- Two of these, one on each side of a central tube, join a vehicle's low steering nose to the higher deck frame.
- Datum: the steering axis, at the height of the tube's underside.
- Central tube: 60 wide, 80 high, from 850 behind to 105 ahead.
- Steering flange: 248 across, with its top at height 0.
- Deck tubes, all at heights 140 to 220: a cross tube 1,040 to 1,100 behind, side members centred 390 behind, and slanting braces that arrive 14 ahead.
- A cable sleeve 54 across passes through, 905 behind and 44 up.
- Four webs, 8 thick, stand on the central tube between the two plates and are welded to both. They reach up to height 214, and are centred 796, 390 and 16 behind and 40 ahead.
- Brackets reach the central tube's left side at heights 26 to 38, from 714 to 576 and from 319 to 133 behind. A cable enters it 490 behind, 52 up.
- Load on the pair: 4 kN upright, 5.3 kN m in pitch, and 3 kN m about the steering axis.
- Wet, muddy sites. 100 a year.

The deck runs 140 mm above the steering flange, and pitch and steering loads must cross that step. An upright plate on each side of the tube is deep in just the direction that pitch needs. The steering load pushes it sideways, where it is only 6 mm thick, so the webs between the plates carry that load up to the deck. I cut it from 6 mm S355 by laser, weld it in and powder coat it. It is flat, so one shape serves both sides.

The plate is 1,338 long and 220 high. Its lower edge comes down to the flange under the steering axis, where the braces also arrive, so the load rises straight into the deck. At the rear a toe reaches under the cross tube, and above it the plate butts against the tube's front.

Between these two feet the lower edge rises to 113 mm, with a step at 68. That leaves the central tube's side free for both brackets and the cable. A 54.4 mm hole takes the sleeve, with 0.4 mm for welding. The plate also has seven slots and rows of 14 mm holes. At 50 up there is only one, 138 ahead: holes 58 and 98 ahead would lie against the central tube's side, where they would let water and mud in between plate and tube. The webs 16 behind and 40 ahead form a pocket with the plates and the tube's top, which is open to the rain. Without a drain, water could stand 134 mm deep in it, up to the top of the webs. A 14 mm hole 12 ahead and 90 up therefore empties the pocket just above the tube.

The part in OpenSCAD (millimetres):

```openscad
/* Cheek, drawn flat: x runs forward from the steering axis, and y up from the central tube's underside.
The places listed below count from the vehicle's rear axle and from the ground; the sketch shifts them to that origin. */

$fn = 96;

WHEELBASE = 2250;
LUG = 6;
DECK_LOW = 1160;
DECK_TOP = 1240;
DECK_MID = (DECK_LOW + DECK_TOP) / 2;
SPINE_LOW = 1020;
CHEEK_OUTLINE = [
    [1210, 1240], [2472, 1240], [2488, 1222], [2488, 1122], [2362, 1020],
    [2161, 1020], [2090, 1088], [2056, 1088], [2010, 1133], [1560, 1133],
    [1482, 1020], [1285, 1020], [1150, 1160], [1210, 1160]
];
CHEEK_HOLE = 14;
CHEEK_PITCH = 40;
CHEEK_ROWS = [
    [1314, 1150, 13], [1994, 1150, 5], [2074, 1110, 4], [2388, 1070, 1], [2262, 1110, 1],
    [2308, 1110, 3], [2348, 1150, 2], [2457, 1130, 1], [2457, 1170, 1], [2457, 1210, 1]
];  // first x, z, count; the hole at 2262 drains the pocket between two webs
CHEEK_SLOTS = [1295, 1404, 1513, 1622, 1731, 1950, 2345];
SLEEVE_AT = [1345, 1064];
SLEEVE_D = 54;
WELD_FIT = 0.4;  // a laser-cut hole over the round that is welded into it

module slot(length, width) {
    hull()
        for (side = [-1, 1])
            translate([side * (length - width) / 2, 0])
                circle(d = width);
}

module cheek() {
    linear_extrude(LUG)
        translate([-WHEELBASE, -SPINE_LOW])
            difference() {
                polygon(CHEEK_OUTLINE);
                for (row = CHEEK_ROWS, k = [0 : row[2] - 1])
                    translate([row[0] + k * CHEEK_PITCH, row[1]])
                        circle(d = CHEEK_HOLE);
                for (x = CHEEK_SLOTS)
                    translate([x, DECK_MID])
                        slot(60, 28);
                translate(SLEEVE_AT)
                    circle(d = SLEEVE_D + WELD_FIT);
            }
}

cheek();
```
